A round two-core lead, 4.5 mm in diameter with a PVC jacket, enters a plastic gear box through its wall. We need the piece that holds it there. A 60 N tug from outside must not reach the connections inside, and the lead must not rattle or turn freely.

The wall is 3 mm thick. Measured from its outer face, the hole is 8.5 mm wide for the first 0.8 mm and 6.6 mm from there on. The box splits through the hole's axis, so the piece is laid into one half before the other closes on it. Behind the wall there is free room 14 mm across and 12 mm deep. Indoor use; 200,000 a year.

The split hole means that the piece can be thicker at both ends than in the hole's narrow part. I mould it in a PVC-bonding grade of TPE straight onto the lead, so that it fuses with the jacket and needs no clamp.

The neck is 7.1 mm in a 6.6 mm hole. Closing the box squeezes it by 0.25 mm a side, which stops rattling and turning. An 8.4 mm face fills the recess flush with the wall.

Behind the wall sits a 10.5 mm collar, 2.4 mm thick. It takes the tug: π/4 x (10.5² - 6.6²) = 52 mm², so 60 N presses with about 1.2 MPa. The collar starts 0.1 mm behind the wall, so the halves close without pinching it. The neck continues to 9 mm, which gives the jacket more length to bond to. The bond itself has to be proved by a pull test.

The part in OpenSCAD (millimetres):

```openscad
// Strain relief. It is moulded onto the lead and fuses with the jacket; its collar takes a pull to the wall of the gear box.

$fn = 96;

WALL = 3;
CABLE_D = 4.5;
RELIEF_FACE_D = 8.5;
RELIEF_SUNK = 0.8;
RELIEF_NECK_D = 6.6;
RELIEF_SQUEEZE = 0.25;
RELIEF_L = 9;

face = RELIEF_FACE_D / 2 - 0.05;
neck = RELIEF_NECK_D / 2 + RELIEF_SQUEEZE;
collar = RELIEF_FACE_D / 2 + 1;
bore = CABLE_D / 2;

// Points of a quarter circle about (u, v), clockwise from the angle start.
function quarter(u, v, r, start) =
    let (steps = $fn / 4)
    [for (i = [0 : steps]) let (a = start - 90 * i / steps) [u + r * cos(a), v + r * sin(a)]];

module relief() {
    rotate_extrude()
        polygon(concat(
            [[bore, 0]],
            quarter(face - 0.4, -0.4, 0.4, 90),
            [[face, -RELIEF_SUNK],
             [neck, -RELIEF_SUNK],
             [neck, -WALL - 0.1],
             [collar, -WALL - 0.1]],
            quarter(collar - 0.5, -WALL - 2.5 + 0.5, 0.5, 0),
            [[neck + 0.4, -WALL - 2.5],
             [neck, -RELIEF_L],
             [bore, -RELIEF_L]]
        ));
}

relief();
```
